Each of the drone's four legs hangs from the underside of the hub and leans outward by 13°. We need the fitting between leg and hub. Staff must be able to unbolt a leg and put it back at the same angle.

Datum: the bolt's axis on the plate's underside.
- An M8 bolt comes down square to the plate and reaches 14 mm below it.
- A 4.03 mm hole in the plate, 11 mm from the bolt on the side away from the lean, takes a 4 × 10 mm dowel. The dowel may rise 1.8 mm above the underside.
- The leg is a 25 mm tube, to be bonded in. Its end stops 16 mm from the datum, along the leg.

Standing at 76 kg a leg carries about 190 N, and twice that if two land first. Tubes lower down hold the spread. It meets mud and fertiliser. 160 a year.

The leg's lean is built into this piece, so that plate and tube can both be cut square. It is turned from 6061-T6 bar along the leg's axis. Then it goes on an angle plate, where the head is faced at 13° and tapped M8 square to that face.

The bore is 25.2 and 50 deep, for adhesive round the tube. Its floor takes the landing thrust, so the bond hardly works: even 380 N over 3,900 mm² would be 0.1 MPa. The wall is 2.4. The 16 mm above the floor gives the bolt its 14 of thread.

One bolt alone would let the leg swing round. A dowel pressed 8.2 deep sets the direction. Its hole is square to the slanted face, so it drifts outward as it goes down. In the 30 mm body it would leave under half a millimetre of wall. The head is therefore 34 across, which leaves about 2.4.

The part in build123d (millimetres):

```python
"""Leg socket. Along -z; its head is faced to the splay, and tapped square to that face."""

from build123d import *

LEAD = 0.5  # lead-in chamfer of bores and spigots
BOND = 0.2  # a bonded seat over its tube
DOWEL_D = 4
DOWEL_IN = 7
DOWEL_SEAT = 3.98
SPLAY = 13
LEG_D = 25
CUP_HEAD_D, CUP_D, CUP_FLOOR, CUP_L = 34, 30, 16, 66
CUP_DOWEL, CUP_DOWEL_IN = -11, 8.2  # along x from the leg bolt; it sets the way of the splay, and stands 1.8 out of the slanted face, into the plate
DOWN = (Align.CENTER, Align.CENTER, Align.MAX)
CUT = Mode.SUBTRACT


def facing(origin, normal):
    return Plane(origin=origin, z_dir=normal)


def bore(d, depth, lead=0):
    """A hole down from each current location, with a chamfer at its mouth."""
    Cylinder(d / 2, depth, align=DOWN, mode=CUT)
    if lead:
        Cone(d / 2, d / 2 + lead, lead, align=DOWN, mode=CUT)


def dowel_seat(depth=DOWEL_IN):
    """A reamed hole, with its drill running on."""
    bore(DOWEL_SEAT, depth)
    bore(DOWEL_D - 0.2, depth + 0.6)


def half_section(points):
    """The face that is revolved about z, from its (radius, z) corners."""
    with BuildSketch(Plane.XZ) as section:
        Polygon(*points, align=None)
    return section.sketch


CUP_STOCK = 5  # the head as turned stands this far above the middle of its slanted face
CUP_OUTSIDE = [(CUP_D / 2 - LEAD, -CUP_L), (CUP_D / 2, LEAD - CUP_L), (CUP_D / 2, -CUP_FLOOR - 2), (CUP_HEAD_D / 2, -CUP_FLOOR), (CUP_HEAD_D / 2, CUP_STOCK)]

seat = Plane.XY.rotated((0, SPLAY, 0))
with BuildPart() as socket:
    revolve(half_section([(0, -CUP_L), *CUP_OUTSIDE, (0, CUP_STOCK)]), Axis.Z)
    split(bisect_by=seat, keep=Keep.BOTTOM)
    with Locations(facing((0, 0, -CUP_L), (0, 0, -1))):
        bore(LEG_D + BOND, CUP_L - CUP_FLOOR, LEAD)
    with Locations(seat):
        bore(8, CUP_FLOOR + 4)
        with Locations((CUP_DOWEL, 0)):
            dowel_seat(CUP_DOWEL_IN)

result = socket.part
```
